Closes the front of a screw hopper and carries its controls. Heights are over the base plate, x from the centreline, y forward from the wall's front face.

- Trough behind: 304 sheet, 153 mm wide outside, floor at 73, top at 156.
- Two posts, tops at 55, x ±65, y 10, threaded M4.
- Vibrating rail, 11.3 wide, underside at 79, lowered in from above. No 3 mm screw shank may escape beside or below it.
- Bridge in front: M3 threads at x ±26, heights 127 and 149.
- Lid switch, 6.4 thick: two M2 screws 9.5 apart about x -70, height 164, adjustable 1 mm up and down. The lid's rib, x -73.5 to -75.5, presses its lever from above; a fixed rim ends at x -77.5. A 12 mm finger must not reach the lever.
- Upright push button, thread 7, at x -43, y 13, seat at 167.
- Load: 20 N of screws.
- 400 a year.

Everything here hangs on one upright sheet, so seats that face another way are folded from it. It is 1.5 mm 304, laser-cut, bent and tumbled: it welds to the trough, and screws find no coat to rub off. At 160 mm wide it stands 3.5 mm past the trough at each side, which gives the weld a corner.

- **Feet:** two 30 mm tabs bent forward onto the posts. Their 5.5 mm holes for M4 take up errors of bending and welding.
- **Rail slot:** open at the top, so the rail can be lowered in. It is 13.6 mm wide and starts 1.5 mm below the rail. Gaps of 1.15 and 1.5 mm stop a 3 mm shank.
- **Switch ear:** upright slots give the 1 mm of setting each way. A roof folded 9 mm forward covers most of the lever and ends 6 mm from the fixed rim. The 2 mm rib passes that gap with 2 mm at each side; a finger doesn't.
- **Button tab:** 20 mm wide, folded level, with a 7.2 mm hole.

The part in build123d (millimetres):

```python
"""Hopper front wall. z = 0 lies 85 below the top of the base plate; y runs to the rear from the wall's front face."""

from build123d import *

UP = (0, 0, 1)
RIGHT = (1, 0, 0)
LEFT = (-1, 0, 0)
BACK = (0, 1, 0)
FRONT = (0, -1, 0)
SIDES = (-1, 1)
UNDER = (Align.CENTER, Align.CENTER, Align.MAX)
CLEAR = {2: 2.4, 3: 3.4, 4: 4.5, 5: 5.5}  # ISO 273 medium
COARSE = 5.5  # for M4 screws whose place depends on bends and welds
CORNER_R = 3  # on sheet corners that a hand meets
HEIGHT = 200
BASE_Z = 75
SHEET = 1.5  # also the inside radius of its bends
TOP = BASE_Z + HEIGHT
ROOF = TOP - SHEET
LID_W = 177
RIB_H = 16
LEDGE_IN = 6
LEDGE_RIM = 5
HOPPER_Y = 225
HOPPER_TOP = 241
WALL_W = 160
WALL_Z = 140
WALL_FOOT = 18
RAIL_SLOT = 13.6
POST_X = 65
FOOT_TAB = 30
POST_Y = HOPPER_Y - 10
SWITCH = (-70, ROOF - RIB_H - 8.5)
SWITCH_HOLES = 9.5
SWITCH_SLOT = 2
SWITCH_EAR = 5
SHROUD_GAP, SHROUD_Z, SHROUD_REACH = 6, 265, 9  # a roof over the switch's lever; the lid's rib comes down in the gap between it and the ledge's rim
SHROUD_X = (LEDGE_IN + LEDGE_RIM + SHROUD_GAP - LID_W / 2, -55)
BUTTON = (-43, HOPPER_Y - 13, 252)
BUTTON_TAB = 20
BUTTON_HOLE = 7.2
RAIL_Z = 186
RAIL_H = 22
GATE_SCREW_Z = 234
BRIDGE_SCREW_X = 26
BRIDGE_SCREW_Z = 212


def at(point, way=UP, across=None):
    """A place whose z axis points along way."""
    return Plane(point, across or (BACK if way[0] else RIGHT), way).location


def block(x, y, z, mode=Mode.ADD):
    """A box between limits."""
    with Locations((sum(x) / 2, sum(y) / 2, sum(z) / 2)):
        Box(abs(x[1] - x[0]), abs(y[1] - y[0]), abs(z[1] - z[0]), mode=mode)


def drill(places, d, depth):
    """Holes into the faces that the places stand on."""
    with Locations(*places):
        Cylinder(d / 2, depth, align=UNDER, mode=Mode.SUBTRACT)


def folded(plane, middle, t=SHEET, bend=None):
    """The section of a sheet along its middle line; bend is the inside radius, where that is more than one thickness."""
    with BuildSketch(plane) as section:
        with BuildLine():
            FilletPolyline(*middle, radius=(bend or t) + t / 2)
        trace(line_width=t)
    return section.sketch


def wall_blank(bottom, top, foot_x):
    """A hopper wall, front face at y = 0, with two feet bent forward."""
    with BuildPart() as wall:
        extrude(folded(Plane.YZ, [(-WALL_FOOT, bottom + SHEET / 2), (SHEET / 2, bottom + SHEET / 2), (SHEET / 2, top)]), WALL_W / 2, both=True)
        with BuildSketch(Plane.XY.offset(bottom)):
            Rectangle(WALL_W, 2 * WALL_FOOT)
            with GridLocations(2 * foot_x, 0, 2, 1):
                Rectangle(FOOT_TAB, 2 * WALL_FOOT, mode=Mode.SUBTRACT)
        extrude(amount=6, mode=Mode.SUBTRACT)
    return wall.part


button_x, button_y, button_z = BUTTON
tab = [(SHEET / 2, HOPPER_TOP), (SHEET / 2, button_z - SHEET / 2), (button_y - BUTTON_TAB / 2 - HOPPER_Y, button_z - SHEET / 2)]
shroud = [(SHEET / 2, HOPPER_TOP), (SHEET / 2, SHROUD_Z - SHEET / 2), (-SHROUD_REACH, SHROUD_Z - SHEET / 2)]
left, right = SHROUD_X
with BuildPart() as wall:
    add(wall_blank(WALL_Z, HOPPER_TOP, POST_X))
    block((-RAIL_SLOT / 2, RAIL_SLOT / 2), (0, SHEET), (RAIL_Z - RAIL_H - 1.5, HOPPER_TOP), Mode.SUBTRACT)
    fillet(wall.edges().filter_by(Axis.Y).group_by(Axis.Z)[-1].sort_by(Axis.X)[1:], CORNER_R)
    extrude(folded(Plane.YZ.offset(right), shroud), WALL_W / 2 + right, dir=LEFT)  # an ear for the lid switch, folded over its lever
    block((-WALL_W / 2, left), (-SHROUD_REACH, SHEET), (SWITCH[1] + SWITCH_EAR, SHROUD_Z), Mode.SUBTRACT)
    fillet(wall.edges().filter_by(Axis.Y).group_by(Axis.X)[0].sort_by(Axis.Z)[-1], CORNER_R)
    fillet(wall.edges().filter_by(Axis.Z).group_by(Axis.Z)[-1], SHEET)
    extrude(folded(Plane.YZ.offset(button_x), tab), BUTTON_TAB / 2, both=True)  # carries the set-up button
    fillet(wall.edges().filter_by(Axis.Z).group_by(Axis.Y)[0], CORNER_R)
    drill([(button_x, button_y - HOPPER_Y, button_z)], BUTTON_HOLE, SHEET)
    drill([(s * POST_X, POST_Y - HOPPER_Y, WALL_Z + SHEET) for s in SIDES], COARSE, SHEET)
    drill([at((s * BRIDGE_SCREW_X, 0, z), FRONT) for s in SIDES for z in (GATE_SCREW_Z, BRIDGE_SCREW_Z)], CLEAR[3], SHEET)
    with BuildSketch(Plane.XZ):  # the lid switch is set to the shut lid in these slots
        with Locations(*[(SWITCH[0] + s * SWITCH_HOLES / 2, SWITCH[1]) for s in SIDES]):
            SlotCenterToCenter(SWITCH_SLOT, CLEAR[2], rotation=90)
    extrude(amount=SHEET, dir=BACK, mode=Mode.SUBTRACT)

result = wall.part
```
